- Carries a welding robot's wire spool above and beside its turning base.
- Datum: the spool's axis, which is level and square to an upright iron wall. The wall's top edge is 174 mm below the axis. Measured level along the wall, it runs from 86 mm on one side of the axis to 88 mm on the other. It is 14 mm thick from 86 to 38 mm on the first side, and thins to 8 mm beyond.
- The spool's middle lies 108 mm out from the wall's face.
- The spool's spindle has an M12 thread in its inner end. A 5 mm steel bracket is clamped between spindle and post; it must not turn, and has a hole for M6, 32 mm from the axis.
- Load: 19 kg with a full spool (15 kg of wire), guard and bracket, and up to 4 m/s² sideways when the robot swings.
- Indoors, with spatter.
- 400 a year.

The post only has to reach from the wall to the axis, so I use a straight piece of 45 × 20 mm flat bar, 262 mm long. It leans 17° from upright, which brings its foot onto the thick part of the wall, where the screws get more thread.

The weight gives 19 × 9.81 × 0.108 = 20 N m, and the swing adds 19 × 4 × 0.194 = 15 N m at the upper wall screw. Through that hole the bar is 36 mm wide net, with a section modulus of 2,400 mm³. The stress is about 15 MPa, so plain S235 is ample, and the thickness serves stiffness.

Two M8 screws, 28 mm apart, hold the foot. A 13.5 mm hole takes the spindle's M12 screw from behind. An M6 thread 32 mm below it pins the bracket against turning.

The bar is sawn, drilled and tapped in a jig, and painted. It needs no milling.

CAD program (FreeCAD, mm):

```python
"""Spool post. The spool's axis is z, pointing away from the wall, whose face is at z = -20; x runs up the post, which leans 17 degrees once fitted."""

import math
import FreeCAD as App
import Part
from FreeCAD import Vector

PITCH = {3: 0.5, 4: 0.7, 5: 0.8, 6: 1, 8: 1.25, 10: 1.5, 12: 1.75, 16: 1.5, 20: 1.5}  # M16 and M20: the fine threads of cable glands
CLEARANCE = {3: 3.4, 4: 4.5, 5: 5.5, 6: 6.6, 8: 9, 10: 11, 12: 13.5}
SHEET = 5
Z = Vector(0, 0, 1)
ORIGIN = (0, 0)

POST = (45, 20)
POST_LENGTH = 262
POST_HEAD = 24
# Bolts: spots, size
POST_BOLTS = ([(-222, 0), (-194, 0)], 8)
SPINDLE_BOLT = ([ORIGIN], 12)
# Spot, size, length, grip
OUTLET_BOLT = ((-32, 0), 6, 12, SHEET)  # it keeps the bracket from turning


def clearance(spots, size):
    """Plain holes right through the post."""
    return [Part.makeCylinder(CLEARANCE[size] / 2, POST[1], Vector(*spot, -POST[1])) for spot in spots]


def tap(spot, size, length, grip):
    """Threads at their major diameter; a blind one ends in the tap drill's hole and point."""
    major, minor = size / 2, round(size - PITCH[size], 1) / 2
    thread_depth = math.ceil(length - grip + 1.5 * PITCH[size])
    drill_depth = thread_depth + math.ceil(2 * PITCH[size])
    profile = [
        (0, 0),
        (major, 0),
        (major, -thread_depth),
        (minor, -thread_depth),
        (minor, -drill_depth),
        (0, -drill_depth - 0.6 * minor),
        (0, 0),
    ]
    face = Part.Face(Part.makePolygon([Vector(r, 0, z) for r, z in profile]))
    return face.revolve(Vector(0, 0, 0), Z, 360).translated(Vector(*spot, 0))


post = Part.makeBox(POST_LENGTH, POST[0], POST[1], Vector(POST_HEAD - POST_LENGTH, -POST[0] / 2, -POST[1]))
for hole in clearance(*POST_BOLTS) + clearance(*SPINDLE_BOLT):
    post = post.cut(hole)
post = post.cut(tap(*OUTLET_BOLT))

result = post
Part.show(result)
```
